We need an adapter between a small stepper motor and the gear block it drives, 200 a year, such that the motor can be taken off together with it. The motor is 42.3 mm square with a 22 mm centring boss 2 mm high, and four M3 threads, 5 mm deep, on a 31 mm square. The block's end face is flat and 62 mm wide, and reaches 21 mm above and 22 mm below the shaft's axis, with M4 threads 26 mm to either side of the shaft's axis on its horizontal centre line. The motor's 20 mm shaft must reach at least 10 mm into a coupling that ends 4 mm behind the block's face. The motor weighs about 0.34 kg and turns with up to 0.45 N m; the drive sits in a dry housing.

With flat faces on both sides, this is a plain plate; at 4 mm thick it leaves 12 mm of the shaft in the coupling. Aluminium 6061 carries 0.45 N m with ease and takes clean countersinks. The outline, 62 × 42 mm with 3 mm corners, stays within the block's face and is laser-cut with the holes.

The motor's screws enter from the block's side, so their heads must vanish for the plate to lie flat. The four holes on the 31 mm square are countersunk for M3 heads, to a depth of 1.8 mm. An 8 mm screw then reaches 4 mm into the motor's 5 mm threads.

The two 4.5 mm holes for the block lie 26 mm out, beyond the motor's 21 mm half width. A 7 mm screw head clears the motor by about 1.3 mm, so once the coupling is loosened, plate and motor come off by two screws reached from behind. A 22.3 mm hole centres the motor on its boss.

CAD program (CadQuery, mm):

```python
"""Motor plate. NEMA 17 face on z = 0; it comes off the block with its motor."""

import cadquery as cq

CLEAR = {3: 3.4, 4: 4.5, 5: 5.5, 6: 6.6, 8: 9.0}
BLOCK_W = 42
MOTOR_PLATE, MOTOR_PLATE_SCREW = (62, 4), 26
STEPPER_HOLES = 31
STEPPER_PILOT = 22


def countersunk(points, d):
    """For an ISO 10642 head."""
    return points.cskHole(CLEAR[d], 2.24 * d + 0.2, 90)


w, t = MOTOR_PLATE
part = (
    cq.Workplane("XY")
    .box(w, BLOCK_W, t, centered=(True, True, False))
    .edges("|Z")
    .fillet(3)
    .faces(">Z")
    .workplane(origin=(0, 0, t))
    .hole(STEPPER_PILOT + 0.3)
    .pushPoints([(-MOTOR_PLATE_SCREW, 0), (MOTOR_PLATE_SCREW, 0)])
    .hole(CLEAR[4])
)

result = countersunk(
    part.faces(">Z").workplane(origin=(0, 0, t)).rarray(STEPPER_HOLES, STEPPER_HOLES, 2, 2), 3
)
```
